Two wheels hang from the back of an upright steel plate and run on a rack that slides past them. They are open to grinding dust on three sides and underneath; close them in.

Datum is the drive pinion's axis, with x down along the rack and y away from it. The pinion is 68 mm across its tips. A greasing wheel, 42 mm across, sits at x = 75, y = -13 mm. The deepest of their parts ends 41 mm from the plate.

The moving rack's seat comes as near as y = -36.5 mm, at more than 36 mm from the plate. Nearer the plate, the rack's own cover reaches y = -24 mm, with a lip that lies within 8 mm of the plate. Between the two, the rack's teeth reach y = -30 mm. None of them may touch your part. The plate has two M5 threads at y = 58 mm, x = -15 and 75 mm.

Your part comes off when the mesh is checked. Only dust and an occasional knock load it. 40 a year.

The hood is a shallow box, open toward the rack, with a flange for the two screws. It is 1.5 mm DC01, laser-cut, folded four times and powder coated; a drawn shape would need a tool that 40 a year can't pay for.

It stands 45 mm deep, so its inner face clears the deepest part by 2.5 mm. The end walls pass the pinion by 11 mm and the greasing wheel by 5 mm. The outer wall keeps 11 mm from the pinion.

Toward the rack the edges differ, because the neighbours do. The face runs to y = -34 mm, 2.5 mm short of the rack's seat. Beside the rack cover's lip the end walls stop at y = -21 mm, 3 mm before it. If they ended there over their whole depth, they would stand 9 mm off the rack's teeth and let dust in. So they run on to y = -27 mm wherever they are 11 mm or more from the plate, which leaves 3 mm to teeth and lip. Where they are 39 mm or more from it, past the rack's side, they run on to y = -34 mm like the face, which leaves 3 mm to the rack and 2.5 mm to its seat. These gaps are what a moving rack leaves open.

At the two outer corners, walls that ended with their bends would leave a slit 4 mm wide over the hood's depth. So the outer wall and its flange run on to the end walls' outer faces, and the end walls stop only 0.5 mm short of the outer wall. At the bends each corner has a relief, 4.5 mm wide and 4 mm deep, so that the sheet folds without tearing. The reliefs and the 0.5 mm seams, which widen to 2.4 mm at the flange's bend, are filled with sealant after coating. It mustn't stand proud of the flange, which has to seat on the plate.

The end walls are 0.5 mm shorter than the flange is deep, so the flange seats first and the hood doesn't rock. The flange is 20 mm wide with 5.5 mm holes.

The part in FreeCAD (millimetres):

```python
"""Pinion hood."""

import math

import FreeCAD as App
import Part
from FreeCAD import Vector

MODULE = 2
FEED = 200
PINION_RADIUS = FEED / (2 * math.pi)
RACK = 24
NOTCH_GAP = 3
COVER_THICK = 1.5
COVER_LIP = 30
HOOD_ENDS, HOOD_SIDES, HOOD_DEPTH, HOOD_FLANGE, HOOD_BOLTS = (-42, 98), (106, 186), 45, 20, (-15, 75)  # over the Z wheels
HOOD_RELIEF, HOOD_SEAM = 4, 0.5  # depth of the corner reliefs at the bends; gap between end walls and outer wall, for sealant
HOOD_STEPS = (6, 34)  # from the hood's outer face: the end walls step back 3 mm before the rack's side, and 3 mm before its cover's lip
PINION_Y = 140
CLEAR = {4: 4.5, 5: 5.5, 6: 6.6, 8: 9, 10: 11, 12: 13.5, 16: 17.5}
X, Y, Z = Vector(1, 0, 0), Vector(0, 1, 0), Vector(0, 0, 1)


def rack_back(pinion_y):
    return pinion_y - PINION_RADIUS - RACK + MODULE


HOOD_SCREWS = [(x, HOOD_SIDES[1] + HOOD_FLANGE - 8) for x in HOOD_BOLTS]


def outline(points):
    return Part.Face(Part.makePolygon(points + points[:1]))


def folded(thick, start, corner, end):
    """The section of a sheet bent square along this centre line, with an inner radius of 1.5 thicknesses."""
    u, v = (start - corner).normalize(), (end - corner).normalize()
    half, centre = thick / 2, corner + (u + v) * (2 * thick)
    middle = (u + v).normalize()

    def arc_points(radius):
        return centre - v * radius, centre - middle * radius, centre - u * radius

    in_1, in_mid, in_2 = arc_points(1.5 * thick)
    out_1, out_mid, out_2 = arc_points(2.5 * thick)
    start_in, start_out = start + v * half, start - v * half
    end_in, end_out = end + u * half, end - u * half
    return Part.Face(Part.Wire([
        Part.LineSegment(start_in, in_1).toShape(),
        Part.Arc(in_1, in_mid, in_2).toShape(),
        Part.LineSegment(in_2, end_in).toShape(),
        Part.LineSegment(end_in, end_out).toShape(),
        Part.LineSegment(end_out, out_2).toShape(),
        Part.Arc(out_2, out_mid, out_1).toShape(),
        Part.LineSegment(out_1, start_out).toShape(),
        Part.LineSegment(start_out, start_in).toShape(),
    ]))


def make_pinion_hood():
    """Closes round the drive pinion and greasing wheel, up to the rack and its cover's lip. The pinion's axis is at x = 0, y = 140. The hood's outer face is z = 0, and its flange lies on the steel plate at z = 45."""
    half, (inner, outer), bend = COVER_THICK / 2, HOOD_SIDES, 2.5 * COVER_THICK
    walls = HOOD_ENDS[0] - bend, HOOD_ENDS[1] + bend
    at_teeth, at_lip = [rack_back(PINION_Y) + reach + NOTCH_GAP for reach in (RACK, COVER_LIP)]
    (low, high), top, seam = HOOD_STEPS, HOOD_DEPTH - 0.5, outer - half - HOOD_SEAM

    x = HOOD_ENDS[0]
    face = folded(COVER_THICK, Vector(x, inner, half), Vector(x, outer, half), Vector(x, outer, HOOD_RELIEF))
    hood = face.extrude(X * (HOOD_ENDS[1] - HOOD_ENDS[0]))

    # Past the reliefs, the outer wall and its flange reach over the end walls' edges
    x = walls[0] - half
    outer_wall = folded(COVER_THICK, Vector(x, outer, HOOD_RELIEF), Vector(x, outer, HOOD_DEPTH - half), Vector(x, outer + HOOD_FLANGE, HOOD_DEPTH - half))
    parts = [outer_wall.extrude(X * (walls[1] - walls[0] + COVER_THICK))]

    end_wall = [(inner, HOOD_RELIEF), (seam, HOOD_RELIEF), (seam, top), (at_lip, top), (at_lip, high), (at_teeth, high), (at_teeth, low), (inner, low)]
    for end, wall in zip(HOOD_ENDS, walls):
        section = folded(COVER_THICK, Vector(end, inner, half), Vector(wall, inner, half), Vector(wall, inner, HOOD_RELIEF))
        parts.append(section.extrude(Y * (outer - bend - inner)))
        parts.append(outline([Vector(wall - half, y, z) for y, z in end_wall]).extrude(X * COVER_THICK))
    hood = hood.multiFuse(parts).removeSplitter()

    for x, y in HOOD_SCREWS:
        hood = hood.cut(Part.makeCylinder(CLEAR[5] / 2, COVER_THICK + 2, Vector(x, y, HOOD_DEPTH - COVER_THICK - 1), Z))
    return hood


result = make_pinion_hood()
Part.show(result)
```
